- The base of a bench syringe pump. It stands on the table, holds two upright end plates 120 mm apart and carries the pump's thrust between them.
- Each plate is 60 mm wide and 9.5 mm thick, and stands on the table against an end face. Two M5 screws per plate, 40 mm apart and 7 mm above the table, reach 10.5 mm into the base, or up to 11.3 if the plate is thin.
- The thrust tries to tip the plates outward. At a stall each screw is pulled with up to 930 N; it is tightened to about 1000 N.
- The parts above start 17.5 mm over the table.
- Indoors, with odd drips of water. The whole pump should stay near 1 kg.
- 300 a year.

The base needs two square ends, four strong threads and little weight. A stock 60 x 15 mm profile in 6063-T6 has all of that but the threads, so I saw it to 120 mm and face the ends, which set the plates upright.

Its screw ports run the full length at 4.2 mm, the tap drill for M5. Tapping them 13 mm deep at each end leaves at least 1.7 mm beyond the longest screw tip. No cross holes are needed.

The section is hollow, with 1.5 mm under the cells and about 507 mm² of metal. That makes 507 x 120 x 0.0027 = 164 g, where a solid bar would weigh 290. The three 8 mm slots on top belong to the profile and stay free. Anodised stock stands the drips.

The model, in build123d:

```python
"""Base, drawn on end: z runs along its length from one end face, and y is the height above the table."""

from build123d import *

WIDTH = 60
M5 = 5
M5_CORE = 4.2
BASE_L, BASE_H, BASE_R = 120, 15, 1.5
SLOT_PITCH, SLOT_W, SLOT_DEPTH = 20, 8, 4.5
SLOT_LIP, SLOT_ROOM, SLOT_FLANK = 1.5, 12, 2
PORT_Z, PORT_THREAD, BASE_WALL = 7, 13, 1.5
CELL_W, CELL_H, CELL_R = 11.5, 7, 1
EDGE_CELL_W = 4.25
SIDES = (-1, 1)
PORT_AT = [(s * SLOT_PITCH, PORT_Z) for s in SIDES]
DOWN = (Align.CENTER, Align.CENTER, Align.MAX)
FOOT = (Align.CENTER, Align.MIN)


def holes(points, d, top, depth=None, lead_in=0):
    """Holes down from the face at height top, in the part that is being built."""
    for x, y in points:
        with Locations((x, y, top)):
            Cylinder(d / 2, depth or top, align=DOWN, mode=Mode.SUBTRACT)
            if lead_in:
                Cone(d / 2, d / 2 + lead_in, lead_in, align=DOWN, mode=Mode.SUBTRACT)


def base_section():
    floor = BASE_H - SLOT_DEPTH
    slot = [(SLOT_W / 2, BASE_H), (SLOT_W / 2, BASE_H - SLOT_LIP), (SLOT_ROOM / 2, BASE_H - SLOT_LIP),
            (SLOT_ROOM / 2, floor + SLOT_FLANK), (SLOT_ROOM / 2 - SLOT_FLANK, floor)]
    with BuildSketch(mode=Mode.PRIVATE) as section:
        RectangleRounded(WIDTH, BASE_H, BASE_R, align=FOOT)
        with GridLocations(SLOT_PITCH, 0, 3, 1):
            Polygon(*[(-x, y) for x, y in slot], *slot[::-1], align=None, mode=Mode.SUBTRACT)
        with Locations(*PORT_AT, (0, PORT_Z)):
            Circle(M5_CORE / 2, mode=Mode.SUBTRACT)
        with Locations(*[(s * SLOT_PITCH / 2, BASE_WALL) for s in SIDES]):
            RectangleRounded(CELL_W, CELL_H, CELL_R, align=FOOT, mode=Mode.SUBTRACT)
        with Locations(*[(s * (WIDTH / 2 - BASE_WALL - EDGE_CELL_W / 2), BASE_WALL) for s in SIDES]):
            RectangleRounded(EDGE_CELL_W, CELL_H, CELL_R, align=FOOT, mode=Mode.SUBTRACT)
    return section.sketch


with BuildPart() as base:
    extrude(base_section(), BASE_L)
    for top in (PORT_THREAD, BASE_L):
        holes(PORT_AT, M5, top, PORT_THREAD)

result = base.part
```
